Our wafer robot's aluminium foot stands on four screws, with which the fitter sets it level on an aluminium mounting plate. Please design that screw.

Take the plate's top as zero. The foot has an M16 x 1.5 thread right through, from 2 to 22 mm up, and must be adjustable by 2 mm up or down. A lock nut 8 mm thick sits on the foot and moves with it. The screw is turned from above with a spanner. A cover wall stands 21.9 mm from its axis.

Each screw carries about 130 N of weight. An M8 hold-down screw beside it can add 6 kN. The screw's end must not dig into the plate. The room is clean and dry, and the surfaces are wiped with isopropanol. We need 800 a year.

The thread turns in aluminium under load, so I choose brass, which is less likely to seize there than stainless steel. Hexagon bar 27 mm across flats gives the spanner its head without milling. The thread and point are turned in the same holding.

With the foot at mid-height the lock nut's top is at 30 mm. The head starts at 32 mm, so the foot can rise the full 2 mm before the nut meets it. The head is 12 mm high and its corners reach 15.6 mm from the axis, inside the 21.9 mm to the cover.

The point is flat, 12 mm across after its 2 mm chamfer. It presses the plate with 6,130 N / 113 mm² = 54 MPa, which aluminium plate bears without a dent. Under the head a relief, 13.6 mm across and 3.15 mm long, lets the threading tool run out.

The model, in CadQuery:

```python
"""Leveller."""

import math

import cadquery as cq

PLATE_T = 30
LEVELLER_D = 16
LEVELLER_AF = 27
LEVELLER_HEAD = 12
LEVELLER_TOP = 74
LEVELLER_RELIEF = (13.6, 3.15)
LEVELLER_POINT = 2
HEX_CORNERS, HEX_CHAMFER = 1.16, 0.09  # of a hexagon's flats


def hexagon(flats, height):
    """A hexagon with its corners turned off at both ends."""
    prism = cq.Workplane("XY").polygon(6, flats / math.cos(math.pi / 6)).extrude(height)
    return (
        cq.Workplane("XY")
        .circle(HEX_CORNERS * flats / 2)
        .extrude(height)
        .edges("%CIRCLE")
        .chamfer(HEX_CHAMFER * flats)
        .intersect(prism)
    )


shank = LEVELLER_TOP - LEVELLER_HEAD - PLATE_T
# a flat point, M16 x 1.5 and its relief
r, neck, thread_end = LEVELLER_D / 2, LEVELLER_RELIEF[0] / 2, shank - LEVELLER_RELIEF[1]
leveller = (
    cq.Workplane("XZ")
    .polyline([
        (0, 0),
        (r - LEVELLER_POINT, 0),
        (r, LEVELLER_POINT),
        (r, thread_end),
        (neck, thread_end),
        (neck, shank),
        (0, shank),
    ])
    .close()
    .revolve(360, (0, 0, 0), (0, 1, 0))
    .union(hexagon(LEVELLER_AF, LEVELLER_HEAD).translate((0, 0, shank)))
)

result = leveller
```
